- Job: carries the wheels' gearmotors and the front ball caster under a small indoor rover.
- Datum: centre of the top face; x left, y rearward, z up.
- Above: a flat bowl floor, radius 63.5 mm. Four M3 screws pass upward at (±30, ±37). Motor leads rise through 10 mm openings at (±44, 31).
- Gearmotors: 12 wide, 10 high, 24 long, axes along x at y 31, z -8, front faces at x ±80.5. The tyres start at x ±81.5.
- Motor brackets: 11.5 mm long, ears 25 mm wide, each held by two M2 screws with nuts at (±74.75, 22) and (±74.75, 40).
- Caster: self-adhesive hexagon, 36.5 across flats, 22 high, at (0, -39), with two 2.2 mm tapping screws 15 mm before and behind its centre. The floor is at z -29.5.
- Load: 44 N upward on one tyre at x 91.
- 100 a year, for dry rooms.

The plate has to reach out to both motors and down to the caster, yet lie flat against the bowl. I print it in PETG with the top face on the bed, so everything else grows from one side.

It is a 124 mm disc, 3 mm thick, with arms 30 mm wide that span 161 mm. The motors' tops then touch its underside. A round pad of 41 mm goes down to z -7.5, which puts the 22 mm caster on the floor.

Ribs 3 mm thick line each motor up with 0.2 mm to spare on either side, and stiffen the arm. They stop 1 mm short of the bracket. There the bare arm sees 44 x 22.5 / 45 = 22 MPa, along the layers, about half of PETG's strength.

The M2 nuts sit in pockets 1.6 mm deep in the top face. These open to the bed, so two stepped layers bridge each pocket round its screw hole. The lead holes are countersunk below.

The model, in CadQuery:

```python
"""Drive plate. The top face lies on z = 0."""

import math
import cadquery as cq

SIDES = (1, -1)  # left, right
WALL = 3
PLAY = 0.4  # of a motor between its two ribs, both sides together
LAYER = 0.2
M2_CLEAR = 2.4
M3_CLEAR = 3.4
AXLE_Y = 31
MOTOR_W = 12
CLAMP_L = 11.5
CLAMP_PITCH = 18
NUT_H = 1.6
NUT_POCKET_AF = 4.1
PLATE_D, PLATE_SPAN, PLATE_H = 124, 161, 7.5
ARM_W = 30
PAD_D, CASTER_Y = 41, -39
CASTER_SCREW_Y = 15
CASTER_PILOT = 1.9
CHASSIS_BOLTS = [(sx * 30, sy * 37) for sx in SIDES for sy in SIDES]
RIB_L, RIB_T = 33, 3
LEAD_HOLE_X, LEAD_HOLE_D, LEAD_HOLE_MOUTH = 44, 10, 11.2  # motor leads
LEAD_HOLES = [(s * LEAD_HOLE_X, AXLE_Y) for s in SIDES]
MOTOR_X = PLATE_SPAN / 2
CLAMP_SCREWS = [(s * (MOTOR_X - CLAMP_L / 2), AXLE_Y + k * CLAMP_PITCH / 2) for s in SIDES for k in SIDES]
CASTER_SCREWS = [(0, s * CASTER_SCREW_Y) for s in SIDES]


def bridge_steps(hole, pocket):
    """Over a pocket that opens to the bed: one layer spans it on both sides of the hole, and the next spans the slot."""
    slot = cq.Workplane("XY").rect(hole, pocket).extrude(-LAYER)
    return slot.union(cq.Workplane("XY").rect(hole, hole).extrude(-2 * LAYER))


arms = (
    cq.Workplane("XY")
    .moveTo(0, AXLE_Y)
    .rect(PLATE_SPAN, ARM_W)
    .extrude(-WALL)
    .edges("|Z")
    .fillet(3)
)
plate = (
    cq.Workplane("XY")
    .circle(PLATE_D / 2)
    .extrude(-WALL)
    .union(arms)
    .edges("|Z")
    .filter(lambda e: abs(math.hypot(e.Center().x, e.Center().y) - PLATE_D / 2) < 0.01 and e.Center().y > 1)
    .fillet(5)
)
plate = plate.moveTo(0, CASTER_Y).circle(PAD_D / 2).extrude(-PLATE_H)

# ribs that stiffen the arms and line the motors up
plate = (
    plate.pushPoints([(s * (MOTOR_X - CLAMP_L - 1 - RIB_L / 2), AXLE_Y + k * (MOTOR_W + RIB_T + PLAY) / 2) for s in SIDES for k in SIDES])
    .rect(RIB_L, RIB_T)
    .extrude(-PLATE_H)
)

plate = plate.pushPoints(CHASSIS_BOLTS).hole(M3_CLEAR)
underside = cq.Workplane(cq.Plane(origin=(0, 0, -WALL), xDir=(-1, 0, 0), normal=(0, 0, -1)))
plate = (
    plate.copyWorkplane(underside)
    .pushPoints(LEAD_HOLES)
    .cskHole(LEAD_HOLE_D, LEAD_HOLE_MOUTH, 90, WALL + 1)
)
plate = plate.copyWorkplane(cq.Workplane("XY")).pushPoints(CLAMP_SCREWS).hole(M2_CLEAR)

# nut pockets
plate = (
    plate.pushPoints(CLAMP_SCREWS)
    .polygon(6, NUT_POCKET_AF / math.cos(math.pi / 6))
    .cutBlind(-NUT_H)
)
steps = bridge_steps(M2_CLEAR, NUT_POCKET_AF)
for x, y in CLAMP_SCREWS:
    plate = plate.cut(steps.translate((x, y, -NUT_H)))

plate = (
    plate.copyWorkplane(cq.Workplane("XY", origin=(0, CASTER_Y, -PLATE_H)))
    .pushPoints(CASTER_SCREWS)
    .circle(CASTER_PILOT / 2)
    .cutBlind(6)
)

result = plate
```
